The narrow nose of a toy car is formed by two parallel wooden plates, and something has to hold them apart and square near the front rod.

From a datum midway between the plates, at the centre height of their slots:
- inner faces at ±10 mm, plates 2.5 mm thick and 12.4 mm high here, evenly about the datum;
- one slot in each plate, 4.8 mm high and 2.7 mm wide along the car;
- swinging arms pass 0.2 mm outside the plates, so nothing may stand out there;
- behind the nose, a deck pressed onto both plates and a motor bolted between them keep one plate from sliding ahead of the other;
- each arm can push the nose lengthwise with about 3 N, not always both together.

A child assembles it by hand. 20,000 a year.

The piece has to space the plates and keep them from leaning sideways, and a flat spacer with a tenon at each end does both. I laser cut it from 2.5 mm plywood, which drops into the 2.7 mm slots even when the sheet runs thick.

The body is 20 mm wide, so its shoulders set the gap. It uses the full 12.4 mm height of the plates, because tall shoulders hold them square better than short ones. They do little when one arm alone pushes its plate lengthwise: the piece is only 2.5 mm thick that way and has 0.2 mm of play in the slots. The deck and the motor take that push.

The tenons are 5 mm high in 4.8 mm slots and grip with their cut edges, so the frame holds together while the child adds the rest. They are 2.2 mm long in 2.5 mm plates and end 0.3 mm below the outer face, clear of the arms. Chamfers of 0.4 mm on their corners start them into the slots.

CAD program (CadQuery, mm):

```python
"""Cross member, drawn flat: x across the car, y up, z along the car."""

import cadquery as cq

PLY = 2.5
TENON_H = 2.2
TENON_LEAD = 0.4
BOX_W = 19
LAND_H = 0.5
INNER_Y = BOX_W / 2 + LAND_H
NOSE_H = 12.4
CROSS_TENON = 5


def member_outline(top):
    """A cross member about the middle of its tenons, up to that height."""
    return (
        cq.Sketch()
        .rect(2 * (INNER_Y + TENON_H), CROSS_TENON)
        .vertices()
        .chamfer(TENON_LEAD)
        .reset()
        .push([(0, (top - NOSE_H / 2) / 2)])
        .rect(2 * INNER_Y, top + NOSE_H / 2)
        .reset()
        .clean()
    )


member = cq.Workplane("XY").placeSketch(member_outline(NOSE_H / 2)).extrude(PLY)

result = member
```
